Along each side of a van runs a grey trim strip 51 mm high, whose front end lies 182 mm behind the front axle; a matching piece must carry that line forward over the plastic nose panel and bear two stuck-on lamps, 800 pieces a year. Both lamps sit on the strip's centre line: a round marker of 30 mm diameter, 120 mm behind the axle, and a lens 76 mm long and 24 mm high, 50 mm behind it, each with a 3 mm lead that enters a 14 mm hole in the panel. The panel is flat from the strip forward to 20 mm ahead of the axle, where it starts to curve inward, and the trim lives outdoors.

Nothing loads this piece except two lamps of a few grams, so thin flat sheet will do: 1 mm 5052 aluminium, laser-cut and painted. It won't rust at its cut edges.

The rear edge is square and stops 3 mm short of the strip, so the line reads on across an even gap. The height is the strip's 51 mm. I make it 194 mm long, which brings the front end to 15 mm ahead of the axle. That leaves 27 mm of trim beyond the lens and still ends 5 mm before the panel curves away, so the flat sheet lies down everywhere without bending. The front corners are rounded at 22 mm.

Two 8 mm holes sit behind the lamps' centres, 59 and 129 mm from the rear edge. They pass the 3 mm leads with room for misplacement against the panel's holes, and both lamps cover them fully.

CAD program (CadQuery, mm):

```python
"""Belt cap. X runs forward from its rear edge, which lies 179 mm behind the front axle; Y = 0 is the strip's centre line."""

import cadquery as cq

FIELD_Y = 181
BELT_H = 51
AMBER_Y = 120
LENS_Y = 50

cap = (
    cq.Workplane("XY")
    .box(FIELD_Y + 13, BELT_H, 1, centered=(False, True, False))
    .edges("|Z and >X")
    .fillet(22)
)
holes = (
    cq.Workplane("XY")
    .pushPoints([(FIELD_Y - 2 - y, 0) for y in (AMBER_Y, LENS_Y)])
    .circle(8 / 2)
    .extrude(1)
)

result = cap.cut(holes)
```
